Housing between upper arm and forearm of a 100 kg robot. Datum: elbow axis (y), x forward, z up, mm.
- Elbow reducer: face y=−72, spigot 222x38, sixteen M10 on radius 123 from 11.25°, dowel 8 at 22.5°; 6,630 N m.
- Its motor: face y=3, spigot 114.3, four M12 on 200 circle, shaft seal 68x8.
- Forearm reducer, along x at z=220: face x=232, spigot 204x46, eight M8 on radius 113, dowel 8 at 157.5°; 1,550 N m, tilting 4,550.
- Its 180 input gear: bearing 78x10 and 1.6 spring from x=141, then seal 68x8, 50 cable tube.
- Its motor: face x=100, y=115, spigot 110, four M8 on 145 circle, 58 pinion.
- Conduit clamp 72x30: (0,−7,236), M6 ±29 vertically.
- Accessories: M8 at x=134/204, y=±36, z=352.
- Zeroing pins 6: front wall, y=−60, z=0; forearm housing, x=220, −22.5°.
- Greased; 1,170 from shoulder; 150 yearly.

Every kilogram here costs 9.81 × 1.17 = 11.5 N m at the shoulder, so I use aluminium. Two gear rooms and two motor seats make it a cored sand casting in A356, parted through the forearm axis.

Aluminium threads are the weak point under hard-tightened screws. Both reducers therefore bolt into steel thread inserts, M14 x 1.5 and M12 x 1.5 outside. At 31.5 kN a screw and a friction of 0.15, the elbow joint slips at 16 × 31.5 × 0.15 × 0.123 = 9.3 kN m, against 6.63.

The forearm reducer's spigot and its input gear's bearing and seal seats are cut from the same side, so they share one axis. The bearing's seat is 11.6 deep to hold the spring.

Grease reaches the offset motor's face, so an O-ring gland surrounds that spigot. The elbow motor sits in an open cup.

A web 18 thick behind the forearm reducer's housing carries the conduit clamp. Its 86 x 74 window lets the cables into the tube. Two bars on top take the accessories.

The model, in build123d:

```python
"""Elbow housing."""

import math
from collections import namedtuple
from functools import cache
from build123d import *

ELBOW_RISE = 220  # axis 3 to axis 4
DRAFT = 2  # degrees, where no other draft is given
STOCK = 3  # on cast faces that are machined
LEAD = 0.8  # lead-in of pilots and seats
CUTTER_R = 11  # corners of milled pads
Thread = namedtuple("Thread", "pitch core clear head key")
METRIC = {3: Thread(0.5, 2.5, 3.4, 5.5, 2.5), 4: Thread(0.7, 3.3, 4.5, 7, 3), 5: Thread(0.8, 4.2, 5.5, 8.5, 4), 6: Thread(1, 5, 6.6, 10, 5), 8: Thread(1.25, 6.8, 9, 13, 6),
          10: Thread(1.5, 8.5, 11, 16, 8), 12: Thread(1.75, 10.2, 13.5, 18, 10), 16: Thread(2, 14, 17.5, 24, 14)}
Insert = namedtuple("Insert", "d l")  # solid steel thread inserts: the outer thread and the length
INSERTS, INSERT_PITCH, INSERT_SUNK = {6: Insert(10, 14), 8: Insert(12, 15), 10: Insert(14, 18)}, 1.5, 1
Key = namedtuple("Key", "b h l sunk hub")  # DIN 6885 A: width, height, length, depth in the shaft and in the hub
KEY_LARGE = Key(10, 8, 50, 5, 3.3)
KEY_MIDDLE = Key(6, 6, 32, 3.5, 2.8)
Ring = namedtuple("Ring", "d od w")  # a bearing or a lip seal
BEARING_6812 = Ring(60, 78, 10)
SEAL_50 = Ring(50, 68, 8)
SEAL_40 = Ring(40, 55, 7)
SEAL_28 = Ring(28, 40, 7)
WAVE_GAP = 1.6
SQUEEZE = 0.2  # of O-rings and gaskets
PLUG_M = 10
PLUG_PITCH = 1
PLUG_COLLAR = 14


def polar(r, *angles):
    return [(r * math.cos(math.radians(a)), r * math.sin(math.radians(a))) for a in angles]


def spaced(count, first=0.0):
    return [first + k * 360 / count for k in range(count)]


def triple(first, *spread):
    """Three groups of angles, between the cranks of a reducer."""
    return [a + s for a in spaced(3, first) for s in spread]


def facing(way, level, u=0, v=0):
    """The plane that looks along +x, -x, +y, -y, +z or -z at that coordinate; u and v are the other two, in the order x, y, z."""
    k, sign = "xyz".index(way[1]), 1 if way[0] == "+" else -1
    origin = [u, v]
    origin.insert(k, level)
    return Plane(origin, x_dir=(0, 1, 0) if k == 0 else (1, 0, 0), z_dir=[sign * (i == k) for i in range(3)])


def radial(plane, r, angle, z=0):
    """The plane that looks outward at r from the given one's axis; its x runs round that axis."""
    return Plane(plane.location * Rot(0, 0, angle) * facing("+x", r, 0, z).location)


Flange = namedtuple("Flange", "size t pilot circle m shaft shaft_l end_m key seal")
FRAME_180 = Flange(180, 18, 114.3, 200, 12, 35, 65, 10, KEY_LARGE, SEAL_40)  # the 180 servo flange
FRAME_130 = Flange(130, 12, 110, 145, 8, 22, 57, 6, KEY_MIDDLE, SEAL_28)  # the 130 servo flange
MOTOR_TAPS = {12: 20, 8: 16, 6: 11}  # depth of thread for the motors' screws
PILOT_H = 3
MOTOR_CORD = 1.5  # O-ring round the pilot of a motor that closes a gear room
Reducer = namedtuple("Reducer", "pilot pilot_l flange flange_t nose nose_l carrier out_d out_z bore race discs cord ring_r case out case_pin out_pin pin ratio kg rated peak tilt rollers", defaults=(False,))
REDUCER_3 = Reducer(222, 38, 264, 16, 222, 70, 190, 190, 80, 35, 14, 50, 3, 43, (polar(123, *spaced(16, 11.25)), 10), [(polar(76, *triple(90, -15, 0, 15)) + polar(56, *triple(90, 0)), 12)],
                    polar(123, 22.5), polar(68, 270), 8, 161, 30, 2200, 5500, 4500)
REDUCER_4 = Reducer(204, 46, 244, 14, 196, 20, 168, 200, 38, 54, 16, 21, 2, 68, (polar(113, *spaced(8)), 8), [(polar(92, *spaced(12, 15)), 10)],
                    polar(113, 157.5), polar(92, 270), 8, 40, 20, 980, 2450, 4900, rollers=True)
CASE_SCREW_L, IN_ALUMINIUM = {2: 40, 3: 35, 4: 30, 5: 55, 6: 50}, (3, 4, 5)
PIN_L, PIN_GRIP = {12: 30, 10: 24, 8: 20, 6: 16}, 0.02  # ISO 2338 dowels, half in each part; the hole that holds one is so much under size
Stage = namedtuple("Stage", "module pinion wheel width")
STAGE_4 = Stage(2, 27, 88, 16)
Hollow = namedtuple("Hollow", "bearing seal seat flange circle m tube_bore tube_flange tube_circle tube_l tube_ring")
HOLLOW_4 = Hollow(BEARING_6812, SEAL_50, 68, 106, 46, 6, 40, 80, 33, 160, 50)
SUN_L, SUN_FLANGE, SUN_STEP, SEAL_GAP = 16, 8, 5, 2  # along the centre gear: sun teeth, flange, step to the far bearing, gap to the seal


def offset_of(stage):
    return stage.module * (stage.pinion + stage.wheel) / 2


def wheel_z(reducer):
    """Where the centre gear of a hollow reducer lies on its flange."""
    return -(reducer.pilot_l + SUN_L + SUN_FLANGE)


def far_bearing_z(reducer, stage):
    return wheel_z(reducer) - stage.width - SUN_STEP


ELBOW_FACE, ELBOW_BACK, ELBOW_R, MOTOR_3_Y, ELBOW_WALL = -72, 100, 137, 3, 11
ROLL_R, ROLL_REAR, ROLL_FACE = 127, 116, 232
BROW_X, BROW_Z, BROW_Y, BROW_FOOT, ELBOW_WEB = 204, 96, -88, 12, -26  # the slanted front wall, and the web behind it
GEARBOX_FRONT, GEARBOX_H, GEARBOX_Y, MOTOR_4_X = 190, 144, 186, 100
FIN_X, FIN_TOP, FIN_T, FIN_WINDOW, FIN_CLAMP = -28, 297, 18, (86, 74), (0, 236)  # the web behind axis 4
TOP_BARS, TOP_BAR_W, TOP_BAR_Y, TOP_BAR_Z, TOP_BAR_HOLES = (134, 204), 16, 48, 352, 36
GAUGE_D, GAUGE_L = 6, 7
ELBOW_GAUGE_Y = -60
ROLL_GAUGE_Z = -12
GAUGE_4_TURN = -22.5  # between two screws of the case
CLAMP_SIZE = (72, 30, 59)
CLAMP_SCREWS = [(-29, 0), (29, 0)]
FACE_3 = facing("-y", ELBOW_FACE)
FACE_4 = facing("+x", ROLL_FACE, 0, ELBOW_RISE)
SEAT_3 = facing("+y", MOTOR_3_Y)
SEAT_4 = facing("-x", MOTOR_4_X, offset_of(STAGE_4), ELBOW_RISE)
Recess = namedtuple("Recess", "label plane d depth over bare island fit at lead", defaults=(0, 0, 0, 0, False, (0, 0), LEAD))
Pad = namedtuple("Pad", "label plane size depth over at", defaults=(0, 0, (0, 0)))
Holes = namedtuple("Holes", "label plane points d depth kind over pitch", defaults=("drill", 0, 0))  # kind: drill, tap, ream or flat


def outline(*points):
    """A polygon; a third number rounds that corner."""
    with BuildSketch() as shape:
        Polygon(*[p[:2] for p in points], align=None)
        for x, y, *radius in points:
            if radius:
                fillet(shape.vertices().sort_by_distance((x, y, 0))[0], radius[0])
    return shape.sketch if shape.face().normal_at().Z > 0 else Sketch([-shape.face()])


def turned(*profile):
    """The solid that a profile of (r, z) sweeps about z."""
    with BuildPart() as body:
        revolve(Plane.XZ * outline(*profile), Axis.Z)
    return body.part


def drafted(sketch, plane, amount, taper=DRAFT, edge=0):
    """A sketch drawn out of its plane with draft; edge rounds its far end."""
    with BuildPart() as body:
        extrude(plane * sketch, abs(amount), dir=plane.z_dir * math.copysign(1, amount), taper=taper)
        if edge:
            fillet(body.faces().sort_by(Axis(plane.origin, plane.z_dir * amount))[-1].edges(), edge)
    return body.part


def round_corners(radius, *points):
    """Rounds the edge of the part that lies nearest to each point."""
    for point in points:
        fillet(min(edges(), key=lambda edge: (edge @ 0.5 - Vector(point)).length), radius)


def tap_drill(holes):
    """Diameter and depth of the hole that is drilled before the tap or the reamer."""
    if holes.kind == "ream":
        return round(holes.d) - 0.2, holes.depth + 0.5
    pitch = holes.pitch or METRIC[holes.d].pitch
    return math.ceil(10 * (holes.d - pitch) - 0.1) / 10 if holes.pitch else METRIC[holes.d].core, holes.depth + 2.5 * pitch


def cutter(cut):
    """What one recess, pad or hole takes away, about its own middle."""
    if isinstance(cut, Pad):
        with BuildPart() as pad:
            with BuildSketch(Plane.XY.offset(-cut.depth)):
                RectangleRounded(*cut.size, CUTTER_R)
            extrude(amount=cut.depth + cut.over)
        return pad.part
    r = cut.d / 2
    if isinstance(cut, Recess):
        mouth = [(r, -cut.lead), (r + cut.lead, 0)] if cut.fit and cut.lead else [(r, cut.over)]
        return turned((cut.island / 2, -cut.depth), (r, -cut.depth), *mouth, (cut.island / 2, mouth[-1][1]))
    wall, (d, depth) = [(0, cut.over), (r, cut.over), (r, -cut.depth)], tap_drill(cut) if cut.kind in ("tap", "ream") else (cut.d, cut.depth)
    if d < cut.d:
        wall += [(d / 2, -cut.depth), (d / 2, -depth)]
    return turned(*wall, (0, -depth - (0 if cut.kind == "flat" else 0.3 * d)))


def machine(*cuts):
    """Takes the cuts out of the part that is being built."""
    tools = [cut.plane.location * Pos(*p) * tool for cut in cuts for tool in [cutter(cut)] for p in (cut.points if isinstance(cut, Holes) else [cut.at])]
    if tools:
        add(tools, mode=Mode.SUBTRACT)


def reducer_seat(n, reducer, face, cored):
    """Pilot bore, screws and dowel for a reducer's case."""
    points, m = reducer.case
    taps = (Holes(f"thread inserts {n}", face, points, INSERTS[m].d, INSERT_SUNK + INSERTS[m].l + 2, "tap", pitch=INSERT_PITCH) if n in IN_ALUMINIUM
            else Holes(f"case screws {n}", face, points, m, CASE_SCREW_L[n] - reducer.flange_t + 3, "tap"))
    return [Recess(f"pilot of reducer {n}", face, reducer.pilot, reducer.pilot_l + 1, bare=cored, fit=True), taps,
            Holes(f"case dowel {n}", face, reducer.case_pin, reducer.pin - PIN_GRIP, PIN_L[reducer.pin] / 2, "ream")]


def motor_screws(frame):
    return polar(frame.circle / 2, *spaced(4, 45))


def motor_seat(n, frame, seat, cored=0, wet=False):
    """Where grease reaches the motor's face, a gland for an O-ring takes the place of the lead-in."""
    gland = [Recess(f"gland for the O-ring of motor {n}", seat, frame.pilot + 2.8 * MOTOR_CORD, MOTOR_CORD * (1 - SQUEEZE), bare=frame.pilot - 1)] * wet
    return [Recess(f"pilot of motor {n}", seat, frame.pilot, PILOT_H + 2, bare=cored, fit=True, lead=0 if wet else LEAD), *gland,
            Holes(f"screws of motor {n}", seat, motor_screws(frame), frame.m, MOTOR_TAPS[frame.m], "tap")]


def input_seal_seat(seat, wall):
    floor = seat.offset(-PILOT_H - 2)
    return [Recess("seat of the input seal", floor, SEAL_50.od, SEAL_50.w + 0.5, fit=True), Recess("way for the input gear", floor.offset(-SEAL_50.w - 0.5), SEAL_50.d + 6, wall)]


def centre_gear_seats(reducer, stage, hollow, face, wall):
    mouth = face.offset(far_bearing_z(reducer, stage))
    floor = mouth.offset(-hollow.bearing.w - WAVE_GAP)
    return [Recess("face of the bearing boss", mouth, hollow.bearing.od + 30, over=STOCK),
            Recess("seat of the centre bearing and its wave washer", mouth, hollow.bearing.od, hollow.bearing.w + WAVE_GAP, fit=True),
            Recess("seat of the tube's seal", floor, hollow.seal.od, hollow.seal.w + SEAL_GAP - WAVE_GAP, fit=True),
            Recess("way for the cable tube", floor.offset(WAVE_GAP - hollow.seal.w - SEAL_GAP), tube_way(hollow), wall)]


def tube_way(hollow):
    return hollow.seal.d + 4


Port = namedtuple("Port", "plane point wall over", defaults=(STOCK,))  # grease goes in on the input side of each reducer, and the old comes out on its output side


def port_thread(port):
    return Holes("grease port", port.plane, [port.point], PLUG_M, port.wall, "tap", pitch=PLUG_PITCH)


def grease_port(port):
    return [Holes("spot face of the grease plug", port.plane, [port.point], PLUG_COLLAR + 4, 0, "flat", port.over), port_thread(port)]


def gauge_hole(seat):
    return Holes("hole for the mastering gauge", seat, [(0, 0)], GAUGE_D, GAUGE_L, "ream", 2)


def tangent_point(point, centre, r, side):
    """Where a line from the point touches the circle."""
    dx, dy = point[0] - centre[0], point[1] - centre[1]
    angle = math.atan2(dy, dx) + side * math.acos(r / math.hypot(dx, dy))
    return centre[0] + r * math.cos(angle), centre[1] + r * math.sin(angle)


FIN_SEAT = Plane(facing("-y", 2 - FIN_T / 2, *FIN_CLAMP).location * Rot(0, 0, -90))
BAR_TOP = facing("+z", TOP_BAR_Z)
FILL_4 = Port(facing("+x", GEARBOX_FRONT - STOCK, offset_of(STAGE_4) + 30, ELBOW_RISE), (0, 0), 14, 8)
FILL_3, VENT_4 = Port(SEAT_3, (0, 98), 37), Port(facing("-x", ROLL_REAR, -45, ELBOW_RISE + 72), (0, 0), 16, 4)
ELBOW_NEAR_CUTS = [Recess("face for reducer 3", FACE_3, 2 * ELBOW_R + 4, over=STOCK, bare=REDUCER_3.pilot - 12), *reducer_seat(3, REDUCER_3, FACE_3, REDUCER_3.pilot - 12),
                   Pad("pad of the conduit clamp", FIN_SEAT, (CLAMP_SIZE[0] + 8, CLAMP_SIZE[1] + 8), over=STOCK), Holes("screws of the conduit clamp", FIN_SEAT, CLAMP_SCREWS, 6, FIN_T, "tap")]
ELBOW_FAR_CUTS = [Recess("face for motor 3", SEAT_3, 236, over=STOCK), *motor_seat(3, FRAME_180, SEAT_3), *input_seal_seat(SEAT_3, 20), port_thread(FILL_3)]
ELBOW_FRONT_CUTS = [Recess("face for reducer 4", FACE_4, 2 * ROLL_R + 4, over=STOCK + 5, bare=REDUCER_4.pilot - 12), *reducer_seat(4, REDUCER_4, FACE_4, REDUCER_4.pilot - 12),
                    *centre_gear_seats(REDUCER_4, STAGE_4, HOLLOW_4, FACE_4, 14), *grease_port(FILL_4)]
ELBOW_REAR_CUTS = [Pad("face for motor 4", SEAT_4, (FRAME_130.size + 34, GEARBOX_H + 6), over=STOCK + 5, at=(6, -8)), *motor_seat(4, FRAME_130, SEAT_4, wet=True),
                   Recess("way for pinion 4", SEAT_4.offset(-PILOT_H - 2), 68, 24), *grease_port(VENT_4)]
ELBOW_BAR_HOLES = [Holes("accessory holes", BAR_TOP, [(x, y) for x in TOP_BARS for y in (TOP_BAR_HOLES, -TOP_BAR_HOLES)], 8, 12, "tap", 2)]
BROW_FOOT_X = ELBOW_R ** 2 / tangent_point((BROW_X, BROW_Z), (0, 0), ELBOW_R, -1)[0]  # where the front wall passes the level of axis 3
ELBOW_GAUGE_HOLES = [gauge_hole(facing("+x", BROW_FOOT_X - 2, ELBOW_GAUGE_Y, 0)), gauge_hole(radial(FACE_4, ROLL_R, GAUGE_4_TURN, ROLL_GAUGE_Z))]


def elbow_outline(inset=0):
    """Side view of the body round axis 3, up into the housing of axis 4."""
    r, brow = ELBOW_R - inset, (BROW_X - inset, BROW_Z + inset / 3)
    low, top = tangent_point(brow, (0, 0), r, -1), (ROLL_REAR + 20, ELBOW_R + 1 - inset)
    high = tangent_point(top, (0, 0), r, 1)
    with BuildSketch() as side:
        with BuildLine():
            Polyline(low, brow, (brow[0], top[1]), top, high)
            ThreePointArc(high, (-r, 0), low)
        make_face()
    return side.sketch


@cache
def elbow_pattern():
    parting, front, axis_4 = Plane.XZ, STOCK - ELBOW_FACE, facing("+x", 0, 0, ELBOW_RISE).location
    with BuildSketch() as brow:  # the front wall stands out on the near side
        add(elbow_outline(0.5))
        add(elbow_outline(ELBOW_WALL + 4), mode=Mode.SUBTRACT)
        add(outline((ELBOW_R + 4, BROW_FOOT), (300, BROW_FOOT), (300, ELBOW_R - 16), (ELBOW_R + 4, ELBOW_R - 16)), mode=Mode.INTERSECT)
    with BuildSketch() as hollow:  # the near side is a web between the ring and the front wall
        add(outline((ELBOW_R - 6, 0), (BROW_X - 18, BROW_Z + 3, 10), (BROW_X - 18, ELBOW_RISE), (-20, ELBOW_RISE), (-20, 0)))
        Circle(ELBOW_R + 2, mode=Mode.SUBTRACT)
        fillet(hollow.vertices().sort_by(Axis.Y)[0], 4)
    with BuildSketch() as far_hollow:  # on the far side the same room is open between the ring and the gear case
        add(elbow_outline(ELBOW_WALL + 2))
        Circle(ELBOW_R + 1, mode=Mode.SUBTRACT)
        fillet(far_hollow.vertices(), 5)
    with BuildPart() as elbow:
        add([drafted(elbow_outline(), parting, front, 1.5), drafted(elbow_outline(), parting, -ELBOW_BACK, 1.5, edge=4), drafted(brow.sketch, parting, -BROW_Y, 1.5)])
        add(drafted(hollow.sketch, facing("-y", ELBOW_WEB), front + ELBOW_WEB + 1, -DRAFT), mode=Mode.SUBTRACT)
        add(drafted(far_hollow.sketch, facing("-y", 1), -ELBOW_BACK, -1.3), mode=Mode.SUBTRACT)
        add(axis_4 * turned((0, ROLL_REAR - 9), (ROLL_R, ROLL_REAR + 1, 8), (ROLL_R, ROLL_FACE + STOCK - 1), (0, ROLL_FACE + STOCK + 8)))
        x0, z0, z1 = MOTOR_4_X - STOCK - 4, ELBOW_RISE - GEARBOX_H / 2 - 2, ELBOW_RISE + GEARBOX_H / 2 + 2
        add(drafted(outline((x0, z0), (GEARBOX_FRONT + 3, z0, 8), (GEARBOX_FRONT + 3, z1, 8), (x0, z1)), parting, -GEARBOX_Y, 1.2, edge=4))
        add(drafted(outline((x0 + 0.5, ELBOW_R - 8), (GEARBOX_FRONT, ELBOW_R - 8), (GEARBOX_FRONT, z0 + 6), (x0 + 0.5, z0 + 6)), parting, 2 - ELBOW_BACK, 1.2))  # foot of the gear case
        fin = outline((FIN_X, 100), (ROLL_REAR + 6, 100), (ROLL_REAR + 6, FIN_TOP), (FIN_X, FIN_TOP, 10))
        add([drafted(fin, parting, way * FIN_T / 2) for way in (1, -1)])
        for x in TOP_BARS:  # accessory bars
            bar = outline((x - TOP_BAR_W / 2 - 1, TOP_BAR_Z - 35), (x + TOP_BAR_W / 2 + 1, TOP_BAR_Z - 35), (x + TOP_BAR_W / 2 + 1, TOP_BAR_Z + 1, 3), (x - TOP_BAR_W / 2 - 1, TOP_BAR_Z + 1, 3))
            add([drafted(bar, parting, way * TOP_BAR_Y, 1.2) for way in (1, -1)])
        r, floor, cup = REDUCER_3.pilot / 2, front + MOTOR_3_Y - 31, ELBOW_BACK - MOTOR_3_Y - STOCK
        add(facing("-y", -front).location * turned((0, 1), (r - 3, 1), (r - 4.5, -floor, 8), (0, -floor)), mode=Mode.SUBTRACT)
        add(facing("+y", ELBOW_BACK).location * turned((0, 1), (ELBOW_R - ELBOW_WALL - 1, 1), (ELBOW_R - ELBOW_WALL - 3.5, -cup, 4), (0, -cup)), mode=Mode.SUBTRACT)
        round_corners(6, (ROLL_REAR - 8, -FIN_T / 2, ELBOW_RISE), *[(ELBOW_R / 3, side * FIN_T / 2, ELBOW_R) for side in (1, -1)])  # the fin's roots
        round_corners(4, (0.7 * ELBOW_R, ELBOW_WEB, 0.7 * ELBOW_R))  # ring to web
    return elbow.part


@cache
def elbow_core():
    """The gear room of axis 4, out into its print."""
    r, boss = REDUCER_4.pilot / 2 - 3, ROLL_FACE + far_bearing_z(REDUCER_4, STAGE_4) + STOCK
    seat = ROLL_FACE - REDUCER_4.pilot_l
    with BuildPart() as core:
        add(facing("+x", 0, 0, ELBOW_RISE).location * turned((0, ROLL_FACE + 68), (r - 6, ROLL_FACE + 60), (r - 1, ROLL_FACE + 10), (r, seat + 2), (ROLL_R - 16, seat - 6, 6), (ROLL_R - 16, ROLL_REAR + 13, 10), (58, ROLL_REAR + 13, 4), (50, boss, 3), (0, boss)))
        add(facing("+x", 0, offset_of(STAGE_4), ELBOW_RISE).location * turned((0, MOTOR_4_X + 26), (56, MOTOR_4_X + 26, 8), (56, GEARBOX_FRONT - 12, 8), (0, GEARBOX_FRONT - 12)))
    return core.part


@cache
def fin_core():
    """The window in the fin, where the cables enter the tube."""
    with BuildSketch() as window:
        with Locations((ROLL_REAR - 3 - FIN_WINDOW[0] / 2, ELBOW_RISE)):
            RectangleRounded(*FIN_WINDOW, 24)
    with BuildPart() as core:
        add([drafted(window.sketch, Plane.XZ, reach, 1) for reach in (FIN_T + 6, -44)])
    return core.part


with BuildPart() as elbow:
    add(elbow_pattern())
    add([elbow_core(), fin_core()], mode=Mode.SUBTRACT)
    machine(*ELBOW_NEAR_CUTS, *ELBOW_FAR_CUTS, *ELBOW_FRONT_CUTS, *ELBOW_REAR_CUTS, *ELBOW_BAR_HOLES, *ELBOW_GAUGE_HOLES)

result = elbow.part
```
